The stator core carries the winding and the magnetic field of a four-pole, 50 Hz motor. Diameters are about the shaft axis.

It enters an iron housing from the rear, through a 121 bore, and sits in a seat 120 in diameter and 80 long, with a wall 6 thick. A shoulder with a 117 bore ends the seat. The core must pass 13 N m into the housing, hot or cold. Inside it turns a rotor 74.5 in diameter and 80 long, with an air gap of 0.25.

The winding has twelve coils in a single layer, so each coil side has a slot to itself: 112 turns of 0.6 wire, drawn in from the bore. Paper 0.3 thick lines every slot, and a half-round wedge 5.3 across closes it. Copper may fill half a slot at most, or the coils won't draw in. We need 3,000 a year.

Twelve coils have 24 sides, so the core has 24 slots. Its field alternates at 50 Hz, and solid steel would heat from eddy currents. I stack 160 sheets of 0.5 electrical steel, stamped and interlocked in the die.

The outside is ground to 120.08, a press fit of 0.08. With the core taken as rigid, the seat presses with 0.08/120 × 110,000 × 6/60 = 7.3 MPa. At a friction of 0.1 that holds far more than 13 N m, so there is no key. The bore is 75 for the 0.25 air gap.

Each slot has about 75 mm² for 112 × 0.283 = 32 mm² of copper. It widens from 5.6 to 8.4 outward, which keeps the teeth nearly parallel at 4.7 or more. The ring behind the slots carries half a pole's flux, worth 3 × 4.7 × 2/π = 9.0 mm of tooth; it is 9.5 deep. The slot mouths are 2.5 wide to let the wire in. The tooth lips are 0.8 thick, more than one and a half sheets, for the punch.

CAD program (build123d, mm):

```python
"""Stator core."""

from build123d import *

CORE_L = 80
STATOR_D = 120
BORE_D = 75
STATOR_TIGHT = 0.08
SLOTS, SLOT_R, SLOT_W, SLOT_CORNER, SLOT_MOUTH = 24, (39.3, 50.5), (5.6, 8.4), 2.5, 2.5
TOOTH_TIP = (38.3, 4)  # radius and width of the slot's roof


def slot_section(inset=0):
    """A stator slot between parallel teeth, or the room inside its liner."""
    (r0, r1), (w0, w1) = SLOT_R, (w / 2 - inset for w in SLOT_W)
    with BuildSketch() as slot:
        Polygon((r0, -w0), (r1 - inset, -w1), (r1 - inset, w1), (r0, w0), align=None)
        fillet(slot.vertices().group_by(Axis.X)[-1], SLOT_CORNER - inset)
    return slot.sketch


outside = STATOR_D + STATOR_TIGHT

roof = [(TOOTH_TIP[0], TOOTH_TIP[1] / 2), (SLOT_R[0], SLOT_W[0] / 2)]
with BuildPart() as core:
    with BuildSketch():
        Circle(outside / 2)
        Circle(BORE_D / 2, mode=Mode.SUBTRACT)
        with PolarLocations(0, SLOTS):
            add(slot_section(), mode=Mode.SUBTRACT)
            Polygon(*[(r, -w) for r, w in roof], *roof[::-1], align=None, mode=Mode.SUBTRACT)
        with PolarLocations(BORE_D / 2, SLOTS):
            Rectangle(SLOT_MOUTH, SLOT_MOUTH, mode=Mode.SUBTRACT)
    extrude(amount=CORE_L)

result = core.part
```
